Two of these in each machine, 240 a year, hold the driven end of a 16 mm ball screw whose axis lies 24 mm above two flat seats at ±44 mm to its sides. Measured from the face toward the carriage, a pair of bearings 28 mm across fills 4 to 20 mm, a cap with M4 screws on a 31 mm square presses on them from the far side, and each seat offers a 4 mm dowel, which stands out 7 mm, at 4 mm and an M5 thread at 13 mm. In one of the two, the carriage face takes two rubber buffers with M4 studs, ±38 mm to the sides and 30 mm above the seats; a run into them can press with 1.3 kN, while the screw itself pulls or pushes with up to 540 N. There is room for 124 mm of width and 49 mm of height.

A block across both seats, 104 mm wide and 46 mm high, is milled from 6061-T6. The bearing seat is bored to 28 mm from the cap's side and stops at a 4 mm thick shoulder with a 23 mm opening, which holds the outer ring and clears the screw.

The block is 19.7 mm long, not 20. The bearings stand 0.3 mm proud, so the cap clamps them and never lands on the block.

The buffers load the screws most. 1,300 N x 30 mm, tilting about the far edge 6.7 mm from the screws, puts 2.9 kN on each M5, which a tightened screw holds. The heads are sunk 20 mm, which leaves 26 mm of block under them.

The dowels set the position. Their holes are 0.03 mm over size, so the block slips on and comes off again for a bearing change.

CAD program (OpenSCAD, mm):

```openscad
// Bearing housing: x runs from the face toward the carriage to the cap, z up; the seats lie at z = 10.

$fn = 96;
EPS = 0.01;

PITCH = [[3, 0.5], [4, 0.7], [5, 0.8], [6, 1], [8, 1.25], [14, 1]];  // M14 is a fine thread
TAP_DRILL = [[3, 2.5], [4, 3.3], [5, 4.2], [6, 5], [8, 6.8], [14, 13]];
CLEAR = [[3, 3.4], [4, 4.5], [5, 5.5], [6, 6.6], [8, 9]];
COUNTERBORE = [[3, 6.2], [4, 7.5], [5, 9.5], [6, 11]];
LEAD_IN = 0.5;
SLIP = 0.03;
DOWEL_D = 4;  // ISO 2338
RIGHT = [1, 0, 0];
LEFT = [-1, 0, 0];
UP = [0, 0, 1];
DOWN = [0, 0, -1];
SIDES = [-1, 1];
SEAT_Z = 10;
SCREW_Z = 34;
RAIL_Y = 44;
HOUSING_L = 20;
HOUSING_W = 104;
HOUSING_TOP = 56;
HOUSING_SCREW_X = 13;
HOUSING_DOWEL_X = 4;
CAP_PITCH = 31;
CAP_GAP = 0.3;  // the caps press on the bearings, clear of the housings
FIXED_D = 28;
BUFFER_AT = [for (s = SIDES) [s * 38, 40]];

// Places at the points, with z along way.
module facing(way, points) {
    for (p = points)
        translate(p)
            rotate([0, acos(way.z), atan2(way.y, way.x)])
                children();
}

// Holes into the face that looks along way.
module drill(way, points, d, depth) {
    facing(way, points)
        translate([0, 0, -depth])
            cylinder(h = depth + EPS, d = d);
}

module sink(way, points, d, wide) {
    depth = (wide - d) / 2;
    facing(way, points)
        translate([0, 0, -depth - EPS])
            cylinder(h = depth + 2 * EPS, r1 = d / 2 - EPS, r2 = wide / 2 + EPS);
}

// Blind threads, with the tap drill three pitches deeper.
module tap(way, points, m, depth) {
    drill(way, points, m, depth);
    drill(way, points, lookup(m, TAP_DRILL), depth + ceil(3 * lookup(m, PITCH)));
}

module counterbore(way, points, m, depth, through) {
    drill(way, points, lookup(m, CLEAR), through);
    drill(way, points, lookup(m, COUNTERBORE), depth);
}

// Bores for a fit, with a lead-in.
module seat(way, points, d, depth) {
    drill(way, points, d, depth);
    sink(way, points, d, d + 2 * LEAD_IN);
}

// Blind reamed holes, with the drill a little deeper.
module dowel_hole(way, points, d, depth) {
    seat(way, points, d, depth);
    drill(way, points, round((d - 0.2) * 10) / 10, depth + 1);
}

function at_x(points, x) = [for (p = points) [x, p[0], p[1]]];

function about(centre, points) = [for (p = points) centre + p];

function square(pitch) = [for (a = SIDES, b = SIDES) [a * pitch / 2, b * pitch / 2]];

// A block across both rail seats, dowelled and screwed to them, with two buffers on its face x = 0.
module bridge(length) {
    w = HOUSING_W / 2;
    chamfer = 1;
    difference() {
        rotate([90, 0, 90])
            linear_extrude(length)
                polygon([
                    [-w, SEAT_Z],
                    [w, SEAT_Z],
                    [w, HOUSING_TOP - chamfer],
                    [w - chamfer, HOUSING_TOP],
                    [-w + chamfer, HOUSING_TOP],
                    [-w, HOUSING_TOP - chamfer]
                ]);
        tap(LEFT, at_x(BUFFER_AT, 0), 4, 6);
        counterbore(UP, [for (s = SIDES) [HOUSING_SCREW_X, s * RAIL_Y, HOUSING_TOP]], 5, 20, HOUSING_TOP - SEAT_Z + EPS);
        dowel_hole(DOWN, [for (s = SIDES) [HOUSING_DOWEL_X, s * RAIL_Y, SEAT_Z]], DOWEL_D + SLIP, 9);
    }
}

length = HOUSING_L - CAP_GAP;

module housing() {
    difference() {
        bridge(length);
        seat(RIGHT, [[length, 0, SCREW_Z]], FIXED_D, 16 - CAP_GAP);  // a pair of 7001 bearings
        drill(RIGHT, [[length, 0, SCREW_Z]], 23, length + EPS);
        tap(RIGHT, at_x(about([0, SCREW_Z], square(CAP_PITCH)), length), 4, 9);
    }
}

housing();
```
